Design the clear front screen of a driverless bus that runs at up to 30 km/h, on private roads only.
- It covers an opening in a steel frame 1,330 mm wide. Seen from the side, the frame's outer line starts at the screen's top edge, slopes 52° down from level for 40 mm, then curves steeper at 1,300 mm radius through 30.5°. The screen ends there.
- Sheet-metal skins meet it at the top and bottom edges.
- A foam glazing tape, 2 mm thick, already lies on the frame. It covers 34 mm at each side and 18 mm at top and bottom.
- A road camera looks through it, about 70 mm above the lower edge.
- Weather: 0 to 45 °C, sun, rain and washing; fitted at about 20 °C.
- No forming tool above €800. Ten a year.

Bent laminated glass would resist scratches better, but its mould can't be paid for at ten a year. On private roads at this speed I accept clear acrylic, 5 mm thick and about 6 kg.

The screen curves in one direction only, so a flat laser-cut sheet can be laid hot over a simple form. Bent cold, it would keep a stress of 3,200 × 5 / (2 × 1,305) = 6 MPa for life, which invites crazing, and it would pull on the tape. Its inner face follows the frame 2 mm out, so the tape is evenly filled.

The sheet is 1,318 mm wide, 6 mm short of the frame at each side. Acrylic grows far more than steel: over 25 K the difference is 58 × 10⁻⁶ × 1,318 × 25 = 1.9 mm, about 1 mm at each side. The tape takes that in shear, so there are no screw holes to crack from.

CAD program (FreeCAD, mm):

```python
"""Windscreen, drawn in its place on the bus: X forward, Z up, the origin on the ground midway between the axles.

The frame's outer line starts at the screen's top edge, at x = 1870, z = 1790.
"""

import math
import FreeCAD as App
import Part
from FreeCAD import Vector

NOSE_X = 2170
SIDE_Y = 665
ROOF_Z = 1948
BROW_R, BROW_ANGLE, BROW_FLAT, NOSE_R = 330, 52, 80, 1300
SCREEN_ANGLE = 30.5  # how much of the nose's curve is glazed
TAPE_T = 2


def polar(r, angle, centre):
    return centre + Vector(r * math.cos(math.radians(angle)), 0, r * math.sin(math.radians(angle)))


def trace(start, heading, moves, offset=0):
    """Edges of a path of lengths and (radius, angle to the left), moved to its left by offset."""
    p, edges = polar(offset, heading + 90, start), []
    for move in moves:
        if isinstance(move, tuple):
            side = math.copysign(1, move[1])
            r = move[0] - side * offset
            centre = polar(r, heading + 90 * side, p)
            middle, end = [polar(r, heading - 90 * side + move[1] * f, centre) for f in (0.5, 1)]
            edges.append(Part.Arc(p, middle, end).toShape())
            heading += move[1]
        else:
            end = polar(move, heading, p)
            edges.append(Part.LineSegment(p, end).toShape())
        p = end
    return edges


def path_end(start, heading, moves, offset=0):
    return trace(start, heading, moves, offset)[-1].Vertexes[-1].Point


def band(start, heading, moves, inner, outer):
    """The section of a bent sheet, between two offsets of its path."""
    a, b = trace(start, heading, moves, inner), trace(start, heading, moves, outer)
    far = Part.LineSegment(a[-1].Vertexes[-1].Point, b[-1].Vertexes[-1].Point).toShape()
    near = Part.LineSegment(b[0].Vertexes[0].Point, a[0].Vertexes[0].Point).toShape()
    return Part.Face(Part.Wire([*a, far, *b[::-1], near]))


BROW_X = NOSE_X - path_end(Vector(0, 0, 0), 0, [(BROW_R, -BROW_ANGLE), BROW_FLAT, (NOSE_R, BROW_ANGLE - 90)]).x
SCREEN_TOP = path_end(Vector(BROW_X, 0, ROOF_Z), 0, [(BROW_R, -BROW_ANGLE), BROW_FLAT / 2])
SCREEN = [BROW_FLAT / 2, (NOSE_R, -SCREEN_ANGLE)]
SKIN_Y = SIDE_Y - 6
path = (SCREEN_TOP, -BROW_ANGLE, SCREEN)
t = 5
over = TAPE_T

section = band(*path, over, over + t)
skin = section.translated(Vector(0, SKIN_Y, 0)).extrude(Vector(0, -2 * SKIN_Y, 0))

result = skin
Part.show(result)
```
